Patch cords hang in thick bundles, and a technician has to find both ends of one cord by eye. Each end gets a coloured mark.

- It sits on a round cable jacket, 2.8 mm across, just behind the plug's strain relief, which is 4.2 mm across at that end.
- It stays where it is put, but can be slid along by hand.
- It must not pinch the fibre.
- It goes on the cable before the plugs do.
- Neighbouring cords may be 6.25 mm apart.
- Dry indoor air, −5 to 65 °C. It carries no load.
- Two per cord: 200,000 a year.

A plain ring does this job. I cut it from extruded tube in soft PVC, which needs no mould and takes a strong colour. One colour on every cord would show only where the ends are, not which two belong together. So the tube is ordered in several colours, and both rings on a cord match. Where a bundle has more cords than colours, this only narrows the search.

The bore is 2.7 mm on a 2.8 mm jacket. That 0.1 mm of stretch holds the ring by friction, yet lets fingers slide it and hardly squeezes the cable. The outside is 5.2 mm, so it stands proud of the 4.2 mm strain relief and can be seen from the side, and still leaves about 1 mm to a ring on the next cord. It is 3.8 mm long. The edges stay square as cut: rounding them would take a second step, and no need above calls for it.

The model, in FreeCAD:

```python
"""Marker, cut from PVC tube in several colours; the two on a cord match."""

import FreeCAD as App
import Part
from FreeCAD import Vector

MARKER_D = 5.2
MARKER_L = 3.8
MARKER_BORE = 2.7  # a light grip on the jacket

origin = Vector(0, 0, 0)
x_axis = Vector(1, 0, 0)

tube = Part.makeCylinder(MARKER_D / 2, MARKER_L, origin, x_axis)
bore = Part.makeCylinder(MARKER_BORE / 2, MARKER_L, origin, x_axis)
marker = tube.cut(bore)

result = marker
Part.show(result)
```
